A slope mower's cutter deck rises and sinks on two upright rods. This part holds one rod's bush out from the chassis rail. Measure from the bush's axis, with height zero under its flange.

- Bush: plastic, 38.08 mm outside, pressed in from above. Its barrel is 12 mm long and its flange 46 mm across.
- Rail: mild steel box tube with a 3 mm wall, 80 mm high, its corners rounded to 5 mm outside. Its upright face is 150 mm from the axis and its top is at height zero.
- Loads at the bush: 1,000 N in any horizontal direction, and 220 N down from a spring on the flange.
- Moving deck parts come within 40 mm of the axis on the side away from the rail, and up to 22 mm below zero.
- Outdoors, wet and dusty.
- 600 a year.

The bush has to stand 150 mm off a thin-walled rail, so I use one flat S235 plate, laser-cut and welded by its end to the rail. It is 12 mm thick, the length of the bush's barrel, which leaves 10 mm above the rising deck.

The plate is 64 mm wide. That leaves 13 mm of steel on each side of the 38 mm hole, and 8 mm to the moving parts beyond it. Both loads are worst at the weld. The rail's corner is rounded, so only the lower 7 mm of the plate's end meets its flat face, and the upper weld fills the groove above. On those 7 mm alone the spring gives 220 × 150 / 523 = 63 MPa, and 1,000 N along the rail gives 150,000 / 4,779 = 31 MPa. The rail's 3 mm wall is weaker than the plate: bent above and below it, along its 64 mm, the wall begins to yield at 235 × 2 × 64 × 3² / 6 = 45,000 N mm, 1.4 times the spring's 33,000. The 1,000 N along the rail goes through the upper weld into the rail's top wall, which lies level with the plate and takes it edgewise: 150,000 / (3 × 64² / 6) = 73 MPa. No rib is needed.

The hole is bored to size after cutting, because the bush relies on a press of 0.08 mm. The plate is painted with the welded frame against the wet, with the hole masked, and the bush goes in afterwards. The two free corners are rounded to 5 mm.

CAD program (CadQuery, mm):

```python
"""Spring bracket, about the bush's axis; x runs toward the rail. Its top, the brief's height zero, lies at z = 6."""

import cadquery as cq

RAIL_IN = 480
GUIDE_X = 330
BRACKET_W = 64
BRACKET_T = 12
GUIDE_SEAT = 38

half, reach = BRACKET_W / 2, RAIL_IN - GUIDE_X

result = (
    cq.Workplane("XY")
    .box(half + reach, BRACKET_W, BRACKET_T)
    .translate(((reach - half) / 2, 0, 0))
    .edges("|Z and <X")
    .fillet(5)
    .faces(">Z")
    .workplane(origin=(0, 0, 0))
    .hole(GUIDE_SEAT)
)
```
